- Closes the front of a drum-shaped asteroid rover and carries its wide camera.
- Datum: the front faces of the upper and lower frames, at mid-height on the centre line.
- M2 threads in the frames at (±7, ±31.2).
- The side walls, 0.76 mm thick, end over the frames 11.8 mm left and right of centre. They stand 0.1 mm off the frames' front faces, for adhesive below and play above. Solar cells start beyond 15.9 mm. The skins lie 34.2 mm up and down.
- Camera, from behind: 18 mm barrel, 6.4 mm long, on a 22.6 mm square flange with clearance holes for M2 on a 17.6 mm square. The barrel should end about level with the outer face.
- A lens ring enters from outside with a 20.9 mm spigot, 1.8 mm long.
- Insulating bushes, 4 mm across, at (±8.3, ±18.5); a 3 mm light sensor at (−8.5, −13.9).
- Camera 15 g, at 40 g. Stray light harms the pictures.
- Two a year.

The panel must lie on the frames in the middle and over the wall ends at its edges. So its back is stepped. A land 22.6 mm wide fits between the walls with 0.5 mm each side, and the margins are cut back 0.9 mm to clear the 0.76 mm sheet and the 0.1 mm under it. That leaves only 0.04 mm, so the adhesive may be no thicker than 0.14 mm, or the panel rides on the walls. The whole is 1.8 mm thick, 30.6 mm wide and 68.2 mm high, which leaves 0.1 mm to each skin.

The camera's barrel is 6.4 mm long. A square boss, 5 mm high on the 1.8 mm plate, sets the barrel's end 0.4 mm back. Its bore is 18.1 mm. From outside, a 21 mm counterbore, 1.8 mm deep, takes the lens ring. The four M2 threads are 4.2 mm deep from the back and stop 0.8 mm short of the counterbore's depth.

Frame screws are countersunk, in 2.4 mm holes that keep their shanks free. The heads centre themselves, so the threads in the two separate frames set the panel's place, and a thread 0.1 mm off leaves its head up to 0.1 mm proud. At 40 g the camera pulls with only 6 N, so the shape follows the fits. It is milled from 6061 from both sides and anodised black against stray light.

CAD program (CadQuery, mm):

```python
"""Front panel."""

import cadquery as cq

SINK_M2 = 4.5
WIDE_M2 = 2.4
LEAD_IN = 0.3  # chamfer of the bore's rear mouth, where the barrel enters
DRUM_H = 70
HALF_H = DRUM_H / 2
SKIN_T = 0.8
SKIN_Z = HALF_H - SKIN_T
FRAME_T = 6
RIM_Z = SKIN_Z - FRAME_T / 2
EYE_HOLE_D = 3.1
PANEL_W, PANEL_H, PANEL_T, PANEL_LAND_W = 30.6, 68.2, 1.8, 22.6
PANEL_REBATE = 0.9
PANEL_SCREW_X = 7
PANEL_SCREWS = [(x, z) for x in (-PANEL_SCREW_X, PANEL_SCREW_X) for z in (-RIM_Z, RIM_Z)]
BOSS_H, BOSS_BORE, BOSS_PITCH, BOSS_THREAD, BOSS_CORNER_R = 5, 18.1, 17.6, 4.2, 2.5
BOSS_HOLES = [(i * BOSS_PITCH / 2, j * BOSS_PITCH / 2) for i in (-1, 1) for j in (-1, 1)]
PANEL_EYE = (-8.5, -13.9)
HOOD_SPIGOT = 21
PLATE_Z = 20.9
PLATE_HOLES = [(x, -2.4) for x in (-8.3, 0, 8.3)]
PANEL_BUSH_HOLE = 4.1


def panel_blank():
    """z = 0 is the outer face, y is up; a land fits between the walls' lips, and a boss carries the camera."""
    land = cq.Workplane("XY").rect(PANEL_LAND_W, PANEL_H).extrude(-PANEL_T)
    boss = (
        cq.Workplane("XY")
        .rect(PANEL_LAND_W, PANEL_LAND_W)
        .extrude(-PANEL_T - BOSS_H)
        .edges("|Z")
        .fillet(BOSS_CORNER_R)
    )
    threads = (
        cq.Workplane("XY", origin=(0, 0, -PANEL_T - BOSS_H))
        .pushPoints(BOSS_HOLES)
        .circle(2 / 2)  # M2
        .extrude(BOSS_THREAD)
    )
    return (
        cq.Workplane("XY")
        .rect(PANEL_W, PANEL_H)
        .extrude(-(PANEL_T - PANEL_REBATE))
        .union(land)
        .union(boss)
        .pushPoints(PANEL_SCREWS)
        .cskHole(WIDE_M2, SINK_M2, 90, depth=PANEL_T)
        .pushPoints([PANEL_EYE])
        .hole(EYE_HOLE_D, PANEL_T)
        .cut(threads)
    )


PANEL_LEAD_HOLES = [(x, s * (PLATE_Z + y)) for s in (1, -1) for x, y in PLATE_HOLES if x]

result = (
    panel_blank()
    .pushPoints([(0, 0)])
    .cboreHole(BOSS_BORE, HOOD_SPIGOT, PANEL_T, depth=PANEL_T + BOSS_H)
    .pushPoints(PANEL_LEAD_HOLES)
    .hole(PANEL_BUSH_HOLE, PANEL_T)
    .faces("<Z")
    .edges("%CIRCLE")
    .edges(cq.selectors.RadiusNthSelector(-1))
    .chamfer(LEAD_IN)
)
```
